- Drives the turning head of a guide robot from a gear motor.
- Datum: the motor's mounting face; distances run along its shaft.
- Shaft: 8 mm, ending at 20. Its key is 2 wide, stands 0.8 above the shaft and runs from 5 to 18.
- The motor's screws sit on a 26 mm circle, and their heads reach 4.7.
- Mating gear: hard-anodised aluminium, 78 teeth, module 1, 20° pressure angle, teeth from 10.5 to 18.5, centre distance 52.
- Motion: back and forth, up to 30 rpm.
- Worst torque: 3.7 N m, when a visitor twists the head.
- It must not creep along the shaft.
- Indoors, lightly greased. 80 a year.

A centre distance of 52 with a 78-tooth wheel leaves 26 teeth for the pinion. Free-cutting brass C360 hobs cleanly and runs well against hard-anodised aluminium.

At 3.7 N m the teeth carry 3.7 / 0.013 = 285 N. Over a face of 8 mm and a form factor of 0.35 that is about 100 MPa at the root, which half-hard brass bears.

The key does the driving. The set screw's hole takes 2.2 mm of its 13 mm, so it presses with 3.7 / 0.004 = 925 N on 0.8 × 10.8 mm, or 107 MPa, which the brass bears too. The broached keyway runs right through, with 0.2 mm above the key.

A plain hub, 18 mm across and 5.5 long, stands on the motor's side. It begins at 5, just past the screw heads, and gives an M3 set screw 4 mm of thread over the key. The screw only stops the pinion from creeping.

The part in build123d (millimetres):

```python
"""Pan pinion. z = 0 is the hub's end, 5 from the motor's mounting face, and z points away from the motor."""

import math
from build123d import *

MODULE = 1
PAN_PINION_TEETH = 26
BACKLASH = 0.1
PAN_SHAFT_D = 8
KEY = 2
GEAR_W = 8
X, Y, Z = Vector(1, 0, 0), Vector(0, 1, 0), Vector(0, 0, 1)
LOW = (Align.CENTER, Align.CENTER, Align.MIN)
CUT = Mode.SUBTRACT


def box(x0, x1, y0, y1, z0, z1):
    return Solid.make_box(x1 - x0, y1 - y0, z1 - z0, Plane((x0, y0, z0)))


def at(point, out=Z, x=None):
    """A place whose z points out."""
    out = Vector(out)
    return Plane(point, x_dir=x or (Y if abs(out.X) > 0.9 else X), z_dir=out).location


def polar(r, angle):
    return r * math.cos(math.radians(angle)), r * math.sin(math.radians(angle))


def pegs(places, d, depth, above=0.0):
    return [Solid.make_cylinder(d / 2, depth + above, Plane(place * Pos(0, 0, -depth))) for place in places]


def holes(places, d, depth, above=0.0):
    add(pegs(places, d, depth, above), mode=CUT)


def gear_face(teeth, module=MODULE, backlash=BACKLASH):
    """Involute teeth of 20 degrees, the first one on +x."""
    pitch, press = module * teeth / 2, math.radians(20)
    base, root, tip = pitch * math.cos(press), pitch - 1.25 * module, pitch + module

    def half(r):
        a = math.acos(min(base / r, 1))
        return math.degrees((math.pi * module / 2 - backlash) / (2 * pitch) + math.tan(press) - press - math.tan(a) + a)
    radii, edges = [root + (tip - root) * k / 5 for k in range(6)], []
    for k in range(teeth):
        a, step = 360 * k / teeth, 360 / teeth
        rise, fall = ([Vector(polar(r, a + way * half(r))) for r in radii] for way in (-1, 1))
        edges += [Edge.make_spline(rise), Edge.make_three_point_arc(rise[-1], polar(tip, a), fall[-1]), Edge.make_spline(fall[::-1]),
                  Edge.make_three_point_arc(fall[0], polar(root, a + step / 2), polar(root, a + step - half(root)))]
    return Face(Wire(edges))


KEY_TOP, PAN_PINION_HUB = PAN_SHAFT_D / 2 + 0.8, (9, 5.5)
KEY_SCREW = at((KEY_TOP + 4, 0, PAN_PINION_HUB[1] / 2), X)
PAN_PINION_L, KEYWAY = PAN_PINION_HUB[1] + GEAR_W, PAN_SHAFT_D / 2 + 1

with BuildPart() as part:
    extrude(Plane.XY.offset(PAN_PINION_HUB[1]) * gear_face(PAN_PINION_TEETH), GEAR_W)
    Cylinder(*PAN_PINION_HUB, align=LOW)
    holes([Pos(0, 0, PAN_PINION_L)], PAN_SHAFT_D, PAN_PINION_L)
    add(box(0, KEYWAY, -KEY / 2, KEY / 2, 0, PAN_PINION_L), mode=CUT)
    holes([KEY_SCREW], 3, 6, 1)

result = part.part
```
